- Last step before a robot's wheel: takes torque from a 50-tooth gear on the shaft and drives another 50-tooth gear beside it at 3.57 to 1.
- Two bearings, 9.525 mm bore and 7.14 mm wide, pressed on; their facing sides lie at 0 and 25 mm. Inner rings are 13.4 mm across.
- The first gear occupies 0 to 10 mm and has a hexagon bore 9.65 mm across flats. It is held in place while the shaft is turned into it.
- The driven gear's teeth lie at 11.9 to 21.4 mm, at 40.64 mm centres (module 1.25, 20 degrees, shift 0.04).
- The shaft enters through a 22.24 mm bore.
- Torque with two motors stalled: 17.3 N m, either way.
- Make 800 a year; greased.

At 17.3 N m a 14-tooth pinion sees 17.3 / 0.00889 = 1.9 kN, with friction losses ignored. Bored for the hexagon, it would have only 2.3 mm of metal under its roots, so I cut the teeth from the solid shaft. That also removes a joint.

The pinion has a profile shift of 0.5 and is 21.25 mm across the tips, so it passes the bore. It is 14.5 mm long and overlaps the driven gear on both sides. Its inner face is the shoulder for the first gear, and a 13 mm boss bears on the second bearing's inner ring.

The hexagon, 9.54 mm across flats, starts with a cone that finds the gear's bore. Round grooves, 9.3 mm at the floor, stand on each side of the pinion. The torsion in the one that carries torque is 17,300 / 158 = 110 MPa. The shaft is 16MnCr5: turned in one chucking, milled, hobbed, case-hardened, and ground at the journals.

The model, in FreeCAD:

```python
"""Pinion shaft. A 3/8 in. hexagon for the cluster gear, and the final pinion, which is cut from the solid to bear both motors' stall."""

import math

import FreeCAD as App
import Part
from FreeCAD import Vector

PINION = 14  # teeth
MODULE, PRESSURE_ANGLE, SHIFT = 1.25, 20, 0.5  # a standard metric hob, shifted to fill the inch centres
TOOTH_THINNING = 0.08
ROOT_R = 0.4
FACE, TOOTH_LEAD_IN = 9.5, 0.6
BOSS_D, BOSS_H = 13, 0.5  # bears on a bearing's inner ring
GEAR_L = BOSS_H + FACE
HEX_PINION_L = 15
SMALL_HEX = 9.54
HEX_CONE, HEX_SETBACK = 1.5, 0.3  # a shaft's hexagon starts with a cone, clear of the bearing
R6_BORE = 9.525
BAY = GEAR_L + HEX_PINION_L  # between the two bearings' facing sides
JOURNAL_FIT, SHAFT_CHAMFER = 0.01, 0.5  # ground to m5 for a pressed inner ring
GEAR_SHAFT_CORNERS, GEAR_JOURNAL_L = 10.8, 7
RELIEF_D, RELIEF_W = 9.3, 1  # a round groove on each side of a pinion shaft's pinion

ORIGIN, AXIS = Vector(0, 0, 0), Vector(0, 0, 1)


def polar(radius, degrees):
    return Vector(radius * math.cos(math.radians(degrees)), radius * math.sin(math.radians(degrees)), 0)


def section(outline):
    """The half section of a round piece, from (radius, z) corners."""
    points = [Vector(r, 0, z) for r, z in outline]
    return Part.Face(Part.makePolygon(points + points[:1]))


def tip_d(teeth):
    return MODULE * (teeth + 2 + 2 * SHIFT)


def tooth_gap(teeth):
    """The gap that the hob leaves on +x: root fillets and involute flanks."""
    angle, pitch_r = math.radians(PRESSURE_ANGLE), MODULE * teeth / 2
    base_r, half_gap = pitch_r * math.cos(angle), MODULE * (math.pi / 4 - SHIFT * math.tan(angle)) + TOOTH_THINNING / 2
    depth = MODULE * (1.25 - SHIFT) - ROOT_R
    corner = half_gap - depth * math.tan(angle) - ROOT_R / math.cos(angle)

    def involute(radius):
        roll = math.acos(min(base_r / radius, 1))
        return half_gap / pitch_r + math.tan(roll) - roll - math.tan(angle) + angle

    root = []
    for k in range(13):
        along = depth / math.tan(angle) * (k / 12) ** 1.5
        grow = 1 + ROOT_R / math.hypot(along, depth)
        x, y = along * grow, pitch_r - depth * grow
        root.append((math.hypot(x, y), math.atan2(x, y) - (along - corner) / pitch_r))
    first, last = root[-1][0], tip_d(teeth) / 2 + 0.3
    flank = [root[-1]] + [(r, involute(r)) for r in (first + (last - first) * k / 6 for k in range(1, 7))]
    edges = []
    for way in (1, -1):
        for points in (root, flank):
            curve = Part.BSplineCurve()
            curve.interpolate([polar(r, way * math.degrees(a)) for r, a in points])
            edges.append(curve.toShape())
    for r, a in (root[0], flank[-1]):
        edges.append(Part.LineSegment(polar(r, math.degrees(a)), polar(r, -math.degrees(a))).toShape())
    return Part.Face(Part.Wire(Part.sortEdges(edges)[0]))


def tooth_gaps(teeth, z, length):
    """All the gaps of a gear that has a tooth on +x."""
    gap = tooth_gap(teeth).extrude(Vector(0, 0, length)).translated(Vector(0, 0, z))
    return [gap.rotated(ORIGIN, AXIS, (k + 0.5) * 360 / teeth) for k in range(teeth)]


def hexagon_flats(across_flats, corners, length):
    """What is milled off a round shaft to leave a hexagon."""
    corner_r = across_flats / 2 / math.cos(math.radians(30))
    points = [polar(corner_r, 60 * k) for k in range(6)]
    hexagon = Part.Face(Part.makePolygon(points + points[:1])).extrude(Vector(0, 0, length))
    return Part.makeCylinder(corners, length).cut(hexagon)


def gear_shaft_outline(*middle):
    """Two journals, and the cone that leads into the hexagon; z = 0 is the face of the R6 that bears on the gear."""
    journal, end, e = (R6_BORE + JOURNAL_FIT) / 2, BAY + GEAR_JOURNAL_L, SHAFT_CHAMFER
    return [(0, -GEAR_JOURNAL_L), (journal - e, -GEAR_JOURNAL_L), (journal, e - GEAR_JOURNAL_L), (journal, HEX_SETBACK), (GEAR_SHAFT_CORNERS / 2, HEX_SETBACK + HEX_CONE),
            *middle, (journal, BAY), (journal, end - e), (journal - e, end), (0, end)]


def relief(z, outer_r):
    """A groove with a round bottom, centred on z."""
    bottom, r = RELIEF_D / 2, RELIEF_W / 2
    low, high = Vector(bottom + r, 0, z - r), Vector(bottom + r, 0, z + r)
    arc = Part.Arc(high, Vector(bottom, 0, z), low).toShape()
    sides = Part.makePolygon([low, Vector(outer_r, 0, z - r), Vector(outer_r, 0, z + r), high])
    return Part.Face(Part.Wire([arc] + sides.Edges)).revolve(ORIGIN, AXIS, 360)


tip, top, e = tip_d(PINION) / 2, BAY - BOSS_H, TOOTH_LEAD_IN
shaft = section(gear_shaft_outline(
    (GEAR_SHAFT_CORNERS / 2, GEAR_L), (tip - e, GEAR_L), (tip, GEAR_L + e), (tip, top - e), (tip - e, top), (BOSS_D / 2, top), (BOSS_D / 2, BAY))).revolve(ORIGIN, AXIS, 360)
for z in (GEAR_L - RELIEF_W / 2, BAY + RELIEF_W / 2):
    shaft = shaft.cut(relief(z, RELIEF_D / 2 + tip))
shaft = shaft.removeSplitter()
shaft = shaft.cut(hexagon_flats(SMALL_HEX, GEAR_SHAFT_CORNERS, GEAR_L)).removeSplitter()
shaft = shaft.cut(tooth_gaps(PINION, GEAR_L, top - GEAR_L))

result = shaft
Part.show(result)
```
